A cable bundle 22 mm thick leaves a robot's cable duct through a notch in the flat 2 mm lid, rising at 40° along the lid's edge, and the notch should be closed round it against grinding dust. Taking the bundle's centre at the lid as zero, with x along the edge and y outward, the notch runs from x = -26 to 26 and from y = -14 out through the edge at y = 26.5; the lid's inner edge comes as near as y = -18.5, and screw heads leave x = -46 to 54 free. The bundle is clamped 17 mm below the lid and already in place when the notch is closed, at 0 to 45 °C, on 400 robots a year.

A flat piece of 3 mm NBR does this, with a 2 mm strip of the same rubber under its outer edge. It gives way to the bundle without chafing it, and both are cut by laser, so no tool has to be paid for.

Because the bundle rises at 40°, it cuts the lid's plane in an oval 22/sin 40° = 34 mm long. The opening is therefore 30 × 20 mm, which is 1 mm less than the bundle on each side and 2 mm less at each end, so that the rubber's edge bears on it. A slot of 48 × 24 mm, 1 mm free on each side, would be too much to keep dust out: it measures 1028 mm² and the oval 591 mm², so some 440 mm² would stay open, with gaps of about 7 mm at the ends. The opening also narrows toward its ends, as the oval does; a plain slot of 30 × 20 mm would overlap the bundle by only 0.2 mm a little beyond where its round ends begin. Through the 3 mm of rubber the slant moves the oval by 3/tan 40° = 3.6 mm, so at one end only the lower edge bears. If the bundle lies more than 2 mm off along the lid's edge, a gap can open at that end; it is then filled with liquid gasket.

Outside, the piece is 80 × 45 mm. It laps the lid by 14 mm at each end of the notch and by 4.5 mm behind it, which gives the adhesive its land, and it stays clear of the screws. A knife cut from the opening to the inner edge lets it go round the bundle at fitting; there the lid holds both sides of the cut, which the tight opening would otherwise spread. Under its outer edge, where the lid is missing, a slit as high as the lid is thick would stay open and let dust in too, along the notch's 52 mm. A strip of NBR, 52 × 8 mm and 2 mm thick, is glued under this edge and fills it down to the duct's rim. On the rim it is only bedded in liquid gasket, so that it comes away again. The rubber shuts the bundle into the notch, so the lid doesn't come off with the piece on it: the piece is peeled off first, and a new one is glued on afterwards.

The model, in build123d, shows the piece with its strip glued on:

```python
"""Duct seal. Covers the lid's notch round the harness; the knife cut by which it goes on isn't drawn.
The brief's zero, the bundle's centre, lies here at x = -88, y = 133.5; z = 0 is the lid's top."""

import math
from build123d import *

DUCT_FAR = 160
NOTCH_FAR = 115
ARM_BUNDLE = 22
LID = 2
FLOOR = Location()


def polar(radius, degrees):
    return radius * math.cos(math.radians(degrees)), radius * math.sin(math.radians(degrees))


def rounds(corners, radius=0.0):
    """The circles (x, y, r) that round the corners (x, y[, r]) of an anticlockwise polygon; r is negative in a hollow corner."""
    circles = []
    for before, here, after in zip(corners[-1:] + corners[:-1], corners, corners[1:] + corners[:1]):
        p, r = Vector(here[:2]), here[2] if len(here) > 2 else radius
        a, b = (Vector(before[:2]) - p).normalized(), (Vector(after[:2]) - p).normalized()
        centre = p + (a + b) * (r / abs(a.cross(b).Z))
        circles.append((centre.X, centre.Y, math.copysign(r, -a.cross(b).Z)))
    return circles


def oblong(xs, ys, radius):
    return rounds([(xs[0], ys[0]), (xs[1], ys[0]), (xs[1], ys[1]), (xs[0], ys[1])], radius)


def outline(circles, grow=0.0):
    """The sketch inside a band of lines and arcs that is drawn anticlockwise round circles (x, y, r)."""
    circles = [(Vector(x, y), r + grow) for x, y, r in circles]
    if len(circles) == 1:
        return Face(Wire.make_circle(circles[0][1], Plane(circles[0][0])))
    runs = []
    for (p, r), (q, s) in zip(circles, circles[1:] + circles[:1]):
        way = math.degrees(math.atan2((q - p).Y, (q - p).X) - math.acos((r - s) / (q - p).length))
        runs.append((p + Vector(polar(r, way)), q + Vector(polar(s, way)), way))
    edges = []
    for (p, r), last, run in zip(circles, runs[-1:] + runs[:-1], runs):
        if abs(r) > 1e-6:
            sweep = (run[2] - last[2]) % 360 - (360 if r < 0 else 0)
            edges.append(Edge.make_three_point_arc(last[1], p + Vector(polar(r, last[2] + sweep / 2)), run[0]))
        edges.append(Edge.make_line(run[0], run[1]))
    return Face(Wire(edges))


def prism(circles, at, height, mode=Mode.ADD):
    """Extrudes an outline from the frame's plane."""
    extrude(at * outline(circles), amount=height, dir=Plane(at).z_dir, mode=mode)


CUT = Mode.SUBTRACT
HARNESS_EXIT, DUCT_SEAL = (-88, 133.5), 3

x, y = HARNESS_EXIT
with BuildPart() as seal:
    prism(oblong((x - 40, x + 40), (NOTCH_FAR, DUCT_FAR), 5), FLOOR, DUCT_SEAL)
    prism(oblong((x - 26, x + 26), (DUCT_FAR - 8, DUCT_FAR), 0), Pos(0, 0, -LID), LID)  # the strip that fills the notch's outer edge
    middle = (x, y, ARM_BUNDLE / 2 - 1)
    prism([(x - 8, y, 7), middle, (x + 8, y, 7), middle], FLOOR, DUCT_SEAL, CUT)  # narrows toward its ends, to bear on the bundle all round

result = seal.part
```
